Plastic side covers on a transport cart must come off without disturbing anything inside. This part ties a cover's inner face to the steel base plate; each cover has two.

- The cover's wall is upright and flat from 13 to 95 mm above the base plate's top. No screw may show outside.
- The base plate is 8 mm thick. Its countersunk hole for an M6 × 16 screw, put in from below, lies 28 mm inboard of the wall's inner face.
- Nobody can hold a nut above the plate.
- Worst load: someone leans on the cover with 200 N, square to the wall, 90 mm above the plate.
- Indoors, on floors that are mopped wet.
- Yearly need: 1,200.

With no screw allowed through the cover, the bracket is bonded to it, and only its foot is screwed. It is an angle, 40 mm wide, laser-cut from S235, bent once and zinc plated.

The upright leg is 88 mm high, so some 75 mm of it lies on the flat part of the wall: about 3,000 mm² for the adhesive. The foot is 38 mm long and tapped M6, 28 mm from the back. The hole is made after bending, so the bend's scatter does not shift it.

Thickness follows from the push. Just above the bend, 200 N × 80 mm over 40 × 5² / 6 = 167 mm³ gives 96 MPa. A 3 mm sheet would reach about 270 MPa and yield. The foot is worst off at its tapped hole, as the push lifts its heel and only screw and toe hold it: 200 N × 87.5 mm over (40 − 6) × 5² / 6 = 142 mm³ gives 124 MPa, still well below the 235 MPa at which S235 yields. The 5 mm foot also gives the screw five turns of thread, and needs no nut.

The part in CadQuery (millimetres):

```python
"""Side bracket."""

import cadquery as cq

BRACKET_T = 5
SIDE_BRACKET = (40, 88, 38, 28)


def bracket(width, height, foot, screw_at):
    """Its foot is tapped for a screw from below, so that its cover comes off with everything inside left in place."""
    radius = BRACKET_T
    bend = radius + BRACKET_T
    return (
        cq.Workplane("YZ")
        .moveTo(-foot, 0)
        .lineTo(-bend, 0)
        .tangentArcPoint((0, bend), relative=False)
        .lineTo(0, height)
        .lineTo(-BRACKET_T, height)
        .lineTo(-BRACKET_T, bend)
        .tangentArcPoint((-bend, BRACKET_T), relative=False)
        .lineTo(-foot, BRACKET_T)
        .close()
        .extrude(width / 2, both=True)
        .copyWorkplane(cq.Workplane("XY"))
        .moveTo(0, -screw_at)
        .circle(6 / 2)
        .cutBlind(BRACKET_T)
    )


result = bracket(*SIDE_BRACKET)
```
